This plate ties a six-legged shaking table to a grouted concrete reaction mass. Datum: machine centre, y to the rear.

- Three pedestals are welded on at 90°, 210° and 330°. Their feet reach from 858 to 1,143 mm out and are 564 mm wide. Two legs can pull each one up with 94 kN.
- M24 anchors, 200 kN each, rise 910 mm out and 46 mm either side of each pedestal's centre line, and at (−975, −765) and (1,150, −462).
- A separate tip continues the plate behind y = 1,110, as the cutting table is 2,000 mm wide. It is welded on right through, and the rear pedestal stands across the seam.
- An oil block needs M12 threads at radius 152, at 67°, 187° and 307°.
- Accumulator clamps need M8 threads at (337, −583), (459, −653), (382, −505) and (504, −575).
- A hose panel, 260 mm wide, is welded on at (−889, 40), facing 150°.
- It must be levelled before grouting and lifted by crane.
- 12 a year.

The concrete gives the stiffness, so the plate only has to spread the anchors' clamping and hold the welds. I take 38.1 mm mild steel S235, which welds readily to the pedestals, and flame-cut it.

The outline is a triangle with cut corners. It follows the three pedestals and leaves room behind each for an anchor. Two anchors in a pedestal's nose and one behind it straddle the pull: 600 kN of clamping against 94 kN. This plate has eight of the nine holes, 25 mm wide; the ninth is in the tip.

Nine M16 threads go right through near the edges. Jacking screws in them level the machine before it is grouted. Two M20 threads take lifting eyes; the third is in the tip. The welded base, about 1.5 t, must hang from all three. The built machine must not: its 3.9 t would put at least 1.3 t on each, and an M20 eye bolt takes 1.2 t at most. The oil block's M12 threads and the clamps' M8 threads are cut straight into the plate. Two more M12 threads, near the front edge, are spare.

Three 150 mm openings lie in front of the pedestals, 755 mm out. They leave 27 mm before each pedestal's nose, which takes its 18 mm fillet weld and 9 mm of plate beyond it. At 765 mm out they would leave 17 mm, about 1 mm too little for the weld. Corners have a 30 mm radius, and the top edges are broken by 0.5 mm where hands meet them.

The model, in CadQuery:

```python
"""Base plate."""

import math
import cadquery as cq

THIRDS = (0, 120, 240)
EDGE_BREAK = 0.5  # on the plate's top edges
PEDESTAL_ANGLES = (210, 330, 90)
BASE_T, BASE_EDGE, BASE_HALF, BASE_CORNER = 38.1, 850, 1005, 30
BASE_SEAM = 1110
OPENING_D, OPENING_R = 150, 755  # leaves room for the weld round each pedestal's nose
ANCHOR_D, ANCHOR_AT, EYE_R = 25, (-975, -765), 1240
WELL_AT = (910, 46)
JACK_X = (-620, 60, 745)
JACK_Y = -815
SPARE_X = (-355, -290)
BLOCK_SCREW_R, BLOCK_SCREW_ANGLE = 152, 67  # three screws hold the oil block
ACCU_AT = (398, -618)
ACCU_ANGLE = 60
ACCU_CLAMPS = (0, 90)
CLAMP_FOOT = 70


def polar(r, angle):
    return (r * math.cos(math.radians(angle)), r * math.sin(math.radians(angle)))


def turned(point, angle):
    x, y = point
    c, s = polar(1, angle)
    return (x * c - y * s, x * s + y * c)


def thrice(*points):
    return [turned(p, turn) for turn in THIRDS for p in points]


def tapped(d, deep, drill_d, depth, tip=118):
    """The cutter for a blind tapped hole, with its mouth at the origin."""
    r = drill_d / 2
    cone = r / math.tan(math.radians(tip / 2))
    return (
        cq.Workplane("XZ")
        .polyline([(0, 2), (d / 2, 2), (d / 2, -deep), (r, -deep), (r, -depth), (0, -depth - cone)])
        .close()
        .revolve(360, (0, 0, 0), (0, 1, 0))
    )


BLOCK_SCREWS = [polar(BLOCK_SCREW_R, BLOCK_SCREW_ANGLE + turn) for turn in THIRDS]
PEDESTAL_ANCHORS = [(WELL_AT[0], side * WELL_AT[1]) for side in (1, -1)]
JACK_HOLES = thrice(*((x, JACK_Y) for x in JACK_X))
CLAMP_TAPS = [
    (ACCU_AT[0] + dx, ACCU_AT[1] + dy)
    for dx, dy in (turned((x, side * CLAMP_FOOT), ACCU_ANGLE) for x in ACCU_CLAMPS for side in (1, -1))
]
ANCHORS = thrice(ANCHOR_AT) + [turned(at, angle) for angle in PEDESTAL_ANGLES for at in PEDESTAL_ANCHORS]

# Plate and tip as one, with the top edges broken
part = (
    cq.Workplane("XY")
    .polyline(thrice((-BASE_HALF, -BASE_EDGE), (BASE_HALF, -BASE_EDGE)))
    .close()
    .extrude(BASE_T)
    .edges("|Z")
    .fillet(BASE_CORNER)
    .faces(">Z")
    .workplane(origin=(0, 0, BASE_T))
    .pushPoints([polar(OPENING_R, angle) for angle in PEDESTAL_ANGLES])
    .hole(OPENING_D)
    .faces(">Z")
    .edges()
    .chamfer(EDGE_BREAK)
)

# Through holes
part = (
    part.faces(">Z")
    .workplane(origin=(0, 0, BASE_T))
    .pushPoints(JACK_HOLES)
    .hole(16)
    .pushPoints(ANCHORS)
    .hole(ANCHOR_D)
    .pushPoints(thrice((0, EYE_R)))
    .hole(20)
    .pushPoints([(x, JACK_Y) for x in SPARE_X])
    .hole(12)
)

# Blind tapped holes
clamp_tap = tapped(8, 20, 6.7, 23)
for x, y in CLAMP_TAPS:
    part = part.cut(clamp_tap.translate((x, y, BASE_T)))
block_tap = tapped(12, 23, 10.2, 27)
for x, y in BLOCK_SCREWS:
    part = part.cut(block_tap.translate((x, y, BASE_T)))

# The tip beyond the seam is a separate piece
tip = cq.Workplane("XY").box(3000, 400, 200, centered=(True, False, True)).translate((0, BASE_SEAM, 0))

result = part.cut(tip)
```
